Along each side of a 5,750 mm router bed runs a guide rail, fixed to the upright wall. Design the ledge above it that keeps falling chips off and carries the gantry's end buffers.

Datum: the wall's face, at the rail's centre height and the bed's middle.

- The rail stands 52 out from the wall, and the carriages on it reach 35 above the datum. The bed's top is at 138.
- At each end a buffer block is screwed on, its back 40 out from the wall and its centre 98 up. It takes six M8 screws, at 2,742, 2,800 and 2,858 from the middle, 19 above and below centre.
- A runaway gantry loads each block with an estimated 8.2 kN along the bed.
- On the front side, a 40 x 20 bar for the table's apron is welded to the top.

160 a year.

Sheet metal would shed chips but could not hold the buffers, so one welded member does both jobs: an 80 x 40 x 8 hollow section in S235, sawn to the bed's length and welded to the wall, with a steel strip along its underside.

The strip is there for the chips: the tube reaches 40 out from the wall and the rail 52, so the rail's outer 12 mm gets no shelter from the tube alone. The strip is 40 x 3, stitch-welded on from 15 to 55 out, so it covers the rail with 3 to spare. It passes 4 below the buffer blocks.

The tube's 40 mm depth puts the buffer block's back where it belongs. With its top level with the bed, it ends 58 above the rail's centre, and the strip 55, which is 20 clear of the carriages.

The wall thickness comes from the screws. M8 in 8 mm of steel has more than six turns. Six screws at about 12 kN each and a friction of 0.15 hold 10.8 kN, against the 8.2 expected, so they are not loaded in shear.

The buffer holes are symmetrical about the middle, so the same piece turned round serves the other side. Two M6 holes in the outer face are closed with screws.

CAD program (FreeCAD, mm):

```python
"""Canopy.

The origin is the middle of the tube's section, 20 out from the wall and 98 above the rail's centre. X runs along the bed, Z up and -Y away from the wall."""

import FreeCAD as App
import Part
from FreeCAD import Vector

FRONT = Vector(0, -1, 0)
BOTH = (-1, 1)


def row(count, pitch, middle=0):
    return [middle + (k - (count - 1) / 2) * pitch for k in range(count)]


BED_L = 5750
CANOPY = (40, 80, 8, 10)
STRIP, STRIP_REACH = (40, 3), 55  # width and thickness; reach from the wall, 3 past the rail
CANOPY_SCREW_X = [-140, 555]
BUFFER_BLOCK = (190, 80, 72)
BUFFER_X = 2805
BUFFER_HOLES = [(x, -BUFFER_BLOCK[1] / 2, z) for x in row(3, 58, -5) for z in row(2, 38)]


def holes(points, facing, d, depth):
    return [Part.makeCylinder(d / 2, depth, Vector(*p), facing * -1) for p in points]


def rounded_bar(width, height, corner, length):
    bar = Part.makeBox(length, width, height, Vector(-length / 2, -width / 2, -height / 2))
    return bar.makeFillet(corner, [e for e in bar.Edges if e.BoundBox.XLength > length / 2])


def hollow_section(size, length):
    width, height, wall, corner = size
    outside = rounded_bar(width, height, corner, length)
    inside = rounded_bar(width - 2 * wall, height - 2 * wall, corner - wall, length)
    return outside.cut(inside)


tube = hollow_section(CANOPY, BED_L)
# stitch-welded under the tube
strip = Part.makeBox(BED_L, *STRIP, Vector(-BED_L / 2, CANOPY[0] / 2 - STRIP_REACH, -CANOPY[1] / 2 - STRIP[1]))
tube = tube.fuse(strip).removeSplitter()
tube = tube.cut(
    holes([(side * (BUFFER_X + x), -CANOPY[0] / 2, z) for side in BOTH for x, _, z in BUFFER_HOLES], FRONT, 8, CANOPY[2])
    + holes([(x, -CANOPY[0] / 2, 0) for x in CANOPY_SCREW_X], FRONT, 6, CANOPY[2])
)

result = tube
Part.show(result)
```
